- Outer shell of a 550 kVA alternator's frame. It joins two end rings and holds the stator core.
- Datum: the shaft's axis, and the inner face of the drive-end ring.
- Rings: inner faces 804 mm apart, bore 635 mm, outside 746 mm. They close on the shell's ends. Their M12 threads on a 712 mm circle must stay clear.
- Core: 625 mm diameter, from 122 to 592 mm. Six bars, cut to suit, carry it in the shell. Cooling air needs at least 15 mm round the core.
- Four leads of 28 mm leave upward into a box, whose floor is open from 597 to 722 mm along and from 40 to 160 mm to one side of the axis.
- Feet carry the shell from below.
- Torque 2,990 N m.
- 120 a year.

Air and bolts set the diameter. A bore of 665 mm leaves 20 mm round the core. With an 8 mm wall the outside is 681 mm, and the ring's threads begin at 700 mm, so about 9 mm is left for the weld.

Strength is no issue: the torque gives a shear stress of 2,990,000 / (2π × 336.5² × 8) = 0.5 MPa.

A cast shell would need a big pattern and core for what is only a tube. Here S235 plate is cut flat, rolled, and welded along one seam. It welds well to the rings, bars and feet.

The opening for the leads is cut before rolling. It is 125 mm long and spans 23 degrees, about 137 mm round the outside, under the box's own opening. The leads pass 5 mm from its edges on a set that shakes. A sharp edge could chafe a phase lead through, and the lead would short to the earthed frame, where the main breaker cannot clear it. So the edges are rounded to 2 mm, inside and outside, while the plate is flat. The opening's corners have a radius of 10 mm, so that the rounding runs on through them. The seam lies at the bottom, away from that hole. The feet cross it there, so it is ground flush outside before they are welded on.

CAD program (FreeCAD, mm):

```python
"""Stator barrel. The shaft's axis is X, and Z is up; the inner face of the drive-end ring is at x = 263."""

import math
import FreeCAD as App
import Part
from FreeCAD import Vector

ADAPTOR_L = 240
FRAME_END = 1090
RING_T = 23
BARREL_BORE = 665
BARREL_T = 8
BARREL_D = BARREL_BORE + 2 * BARREL_T
LEAD_HOLE = (860, 985, 40, 160)
LEAD_ANGLES = (60, 83)
LEAD_CORNER_R = 10
LEAD_EDGE_R = 2  # the leads pass close by
X = Vector(1, 0, 0)


def polar(r, angle):
    return r * math.cos(math.radians(angle)), r * math.sin(math.radians(angle))


start, end = ADAPTOR_L + RING_T, FRAME_END - RING_T
barrel = Part.makeCylinder(BARREL_D / 2, end - start, Vector(start, 0, 0), X)
barrel = barrel.cut(Part.makeCylinder(BARREL_BORE / 2, end - start, Vector(start, 0, 0), X))

hole_start, hole_end = LEAD_HOLE[:2]
corners = [(0, 0), *[polar(BARREL_D, angle) for angle in LEAD_ANGLES]]
points = [Vector(hole_start, y, z) for y, z in corners]
sector = Part.Face(Part.makePolygon(points + points[:1]))
barrel = barrel.cut(sector.extrude(X * (hole_end - hole_start)))

# The opening's corners, whose edges cross the wall, are rounded first; then its rims, inside and outside
for radius, across in ((LEAD_CORNER_R, True), (LEAD_EDGE_R, False)):
    edges = [e for e in barrel.Edges if hole_start - 1 < e.CenterOfMass.x < hole_end + 1 and (e.Length < BARREL_T + 1) == across]
    barrel = barrel.makeFillet(radius, edges)

result = barrel
Part.show(result)
```
